This piece ties together the four motors and the electronics of a small racing quadcopter. 5,000 are needed a year. Datum: aircraft centre, x sideways, y lengthwise, in mm.

- Motors stand on top at (±40.66, ±40.66). Each takes four M1.6 x 4 screws from below, on an 8.5 circle at 0, 90, 180 and 270 degrees, into lugs 1.6 high. Tips must stay under 2.5 above the top face.
- Under each motor a shaft end with a clip 3.2 across turns, reaching 1.6 below the top face.
- Four M2 x 12 screws at (±18.03, 0) and (0, ±18.03) clamp 6.8 of parts above and 1.4 below, plus nuts 1.6 high.
- Sockets 3.2 x 5.5, set at 45 degrees, hang down to 1.6 below the top face at (±13.7, ±4.4), and take their plugs from below.
- A USB socket 2.9 x 6, also set at 45 degrees, hangs down to 1.65 below the top face at (5.1, 1.7), and takes its plug from below.
- A lead bundle 2.3 across passes down near (±16, ±19).
- Each motor lifts 1.25 N and must rise less than 0.5.
- Lightest possible; handled daily outdoors. No carbon laminate.

Stiffness for little mass, without carbon, points to 7075-T6 sheet, routed and anodised. The screws set the thickness: at 2 mm the M1.6 threads fill their lugs and stand out 0.4 mm, and the M2 tips just pass their nuts.

Each arm is two rails with a cross rib, which saves mass and lets the lead bundle pass down between them. Near the root the rails are together about 5 mm wide, 40 mm from the motor: 1.25 × 40 / (5 × 2²/6) = 15 MPa. A cantilever of that section rises about 0.1 mm; the centre's own give is to be measured.

Two windows in the centre pass the four motor sockets and the USB socket, and leave a bar 3 mm wide between them. The USB socket's corner clears the bar by 0.4 mm, so the bar can't grow on that side. A 4 mm hole under each motor clears the turning clip by 0.4 mm all round. Window corners have radii of 0.9 mm or more for the cutter. The top and lower edges are broken by 0.2 mm for the hands: fingers grip the lower ones as well, and routing alone would leave them sharp. There are four spare holes on the centre lines.

The part in CadQuery (millimetres):

```python
"""Frame plate."""

import math
import cadquery as cq

DIAGONAL = 115
ARM = DIAGONAL / 2 / math.sqrt(2)
STACK_PITCH = 25.5  # M2 whoop board pattern, turned 45 degrees
STACK_R = STACK_PITCH / math.sqrt(2)
STACK_HOLE = 2.1
PLATE_T = 2
BOARD_SCREWS, CANOPY_SCREWS = [(0, -STACK_R), (0, STACK_R)], [(STACK_R, 0), (-STACK_R, 0)]  # the first two keep both boards on while the canopy is off
STACK = BOARD_SCREWS + CANOPY_SCREWS
QUARTERS = [(-1, -1), (1, -1), (1, 1), (-1, 1)]
PLATE_EDGE = [(0, 25.1, 2.8), (3.5, 21.6, 1.6), (41.4, 47.7, 5), (47.6, 48.1, 2.2), (47.3, 39.9, 5), (16.2, 9.4, 2), (21, 4.6, 6), (28.9, 0, 2.5)]
OUTER_WINDOW = [(21.6, 30.8, 1.6), (32.9, 39.2, 2), (38.8, 34.1, 2), (22.4, 18.4, 1.6), (22.3, 26, 10)]
INNER_WINDOW = [(3, 17.3, 0.9), (20.4, 29.9, 2.1), (20.6, 21, 12), (19, 14.6, 4), (14, 10.1, 1.8)]
CENTRE_WINDOW = [(1.5, 15.9, 1), (12.9, 8.4, 1), (17.8, 3.6, 0.9), (14.4, 0, 1.5)]
SPARE_HOLES = [(-23.9, 0, 2), (23.9, 0, 2), (0, -21.4, 1.8), (0, 21.4, 1.8)]
PLATE_BREAK = 0.2
MOTOR_PCD, MOTOR_HOLE, CLIP_HOLE = 8.5, 1.7, 4


def polar(r, degrees):
    return r * math.cos(math.radians(degrees)), r * math.sin(math.radians(degrees))


def flipped(corners, sx, sy):
    return [(sx * x, sy * y, *rest) for x, y, *rest in corners]


def both_sides(corners, sx=-1, sy=1):
    """Half an outline, followed by its mirror image."""
    return [*corners, *(c for c in flipped(corners, sx, sy)[::-1] if c not in corners)]


def rounded(corners):
    """The wire through a ring of corners (x, y, radius), running anticlockwise."""
    if sum(a[0] * b[1] - b[0] * a[1] for a, b in zip(corners, corners[1:] + corners[:1])) < 0:
        corners = corners[::-1]
    face = cq.Face.makeFromWires(cq.Wire.makePolygon([cq.Vector(x, y, 0) for x, y, _ in corners], close=True))
    for x, y, r in corners:
        if r:
            face = face.fillet2D(r, [min(face.Vertices(), key=lambda v: math.hypot(v.X - x, v.Y - y))])
    return face.outerWire()


def all_round(quarter):
    return both_sides(both_sides(quarter, 1, -1))


CENTRE_WINDOWS = [flipped(both_sides(CENTRE_WINDOW, 1, -1), side, 1) for side in (1, -1)]


def plate_windows():
    arms = [flipped(w, sx, sy) for w in (OUTER_WINDOW, INNER_WINDOW) for sx, sy in QUARTERS]
    return [rounded(w) for w in arms + CENTRE_WINDOWS]


def plate_holes():
    """x, y and diameter of each drilled hole."""
    motors = [(sx * ARM, sy * ARM) for sx, sy in QUARTERS]
    screws = [(x + dx, y + dy, MOTOR_HOLE) for x, y in motors for dx, dy in (polar(MOTOR_PCD / 2, a) for a in range(0, 360, 90))]
    return screws + [(*m, CLIP_HOLE) for m in motors] + [(*s, STACK_HOLE) for s in STACK] + SPARE_HOLES


plate = (
    cq.Workplane("XY")
    .newObject([rounded(all_round(PLATE_EDGE)), *plate_windows()])
    .toPending()
    .extrude(PLATE_T)
)
for level in (">Z", "<Z"):  # top and lower edges: fingers close round both
    plate = plate.faces(level).edges().chamfer(PLATE_BREAK)

holes = cq.Workplane("XY")
for x, y, d in plate_holes():
    holes = holes.moveTo(x, y).circle(d / 2)

result = plate.cut(holes.extrude(PLATE_T))
```
